Needed: the gear wheel that drives the innermost shaft of a robot's wrist, 150 a year. It is driven by a 23-tooth pinion of module 3, 20° pressure angle and 44 mm width, 126 mm from its axis, and sits on a Ø28.02 shaft with a 36 mm long seat and a key 8 mm wide that stands 3 mm proud. Two other shafts, with Ø54 spacers on them, pass at the same 126 mm, so nothing may reach beyond Ø198. Full starts bring 155 Nm on the shaft, emergency stops twice as much, at about 1130 rpm in both directions and in oil.

With 126 mm between centres and 23 teeth on the pinion, the wheel gets 61 teeth. Its tips reach Ø189, which clears the passing spacers by 4.5 mm.

The difficulty is the small shaft. A key alone on Ø28 would be heavily loaded, so the fit does the work: bore 28.00 on 28.02 presses with about 73 MPa, and over the 35 mm between the lead-ins, less the keyway, that holds some 340 Nm at a friction of 0.12, just more than the 310 of an emergency stop. Two micrometres less interference use that margin up, and the key takes what is then missing. The width is the full length of the seat for that reason. The tooth force is only 155 / 0.0915 = 1.7 kN.

I turn the disc solid from 16MnCr5, broach the keyway, hob the teeth and case-harden. The bore is ground afterwards, because the fit depends on hundredths. The flanks stay as hardened, with 0.08 mm taken off each tooth for play.

The model, in FreeCAD:

```python
"""A6 wheel."""

import math
import FreeCAD as App
import Part
from FreeCAD import Vector

LEAD_IN = 0.5  # at each mouth of the bore


def polar(r, angle, z=0):
    return Vector(r * math.cos(math.radians(angle)), r * math.sin(math.radians(angle)), z)


MODULE = 3  # all spur gears
WRIST_Z = 61
LEAD = 1  # at each end of the outside

# DIN 6885: width, height, and depth in the shaft
KEY_W, KEY_H, KEY_DEPTH = 8, 7, 4

WHEEL_W = 36
BORE = 28
PRESSURE_ANGLE = 20
BACKLASH = 0.08  # off each tooth of pinions and wheels; the shop has no gear grinder, so their flanks stay as hobbed and hardened


def flank(module, teeth, top, backlash):
    """(radius, half the tooth's angle in degrees) from root to tip."""
    pitch = module * teeth / 2
    base, root, tip = pitch * math.cos(math.radians(PRESSURE_ANGLE)), pitch - 1.25 * module, pitch + top * module

    def involute(r):
        a = math.acos(min(base / r, 1))
        return math.tan(a) - a

    half = (math.pi * module / 2 - backlash) / (2 * pitch) + involute(pitch)
    return [(r, math.degrees(half - involute(r))) for r in (root + (tip - root) * k / 6 for k in range(7))]


def spline(points):
    curve = Part.BSplineCurve()
    curve.interpolate(points)
    return curve.toShape()


def toothed(module, teeth, backlash, z):
    """The outline of a gear or spline, a little higher than its blank."""
    side, edges = flank(module, teeth, 1.1, backlash), []
    for k in range(teeth):
        rising, falling, after = ([polar(r, 360 * n / teeth + way * a, z) for r, a in side] for n, way in ((k, -1), (k, 1), (k + 1, -1)))
        edges += [
            spline(rising),
            Part.LineSegment(rising[-1], falling[-1]).toShape(),
            spline(falling[::-1]),
            Part.LineSegment(falling[0], after[0]).toShape(),
        ]
    return Part.Face(Part.Wire(edges))


outer, inner = MODULE * (WRIST_Z + 2) / 2, BORE / 2
profile = [
    (outer - LEAD, 0),
    (outer, LEAD),
    (outer, WHEEL_W - LEAD),
    (outer - LEAD, WHEEL_W),
    (inner + LEAD_IN, WHEEL_W),
    (inner, WHEEL_W - LEAD_IN),
    (inner, LEAD_IN),
    (inner + LEAD_IN, 0),
]

# The blank's seam lies in a tooth gap and within the keyway
seam = 180 / WRIST_Z
points = [polar(r, seam, z) for r, z in profile]
blank = Part.Face(Part.makePolygon(points + points[:1])).revolve(Vector(0, 0, 0), Vector(0, 0, 1), 360)

key_top = inner - KEY_DEPTH + KEY_H + 0.3
keyway = Part.makeBox(key_top, KEY_W + 0.02, WHEEL_W + 2, Vector(0, -KEY_W / 2 - 0.01, -1))

teeth = toothed(MODULE, WRIST_Z, BACKLASH, -1).extrude(Vector(0, 0, WHEEL_W + 2))

wheel = blank.cut(keyway).common(teeth)

result = wheel
Part.show(result)
```
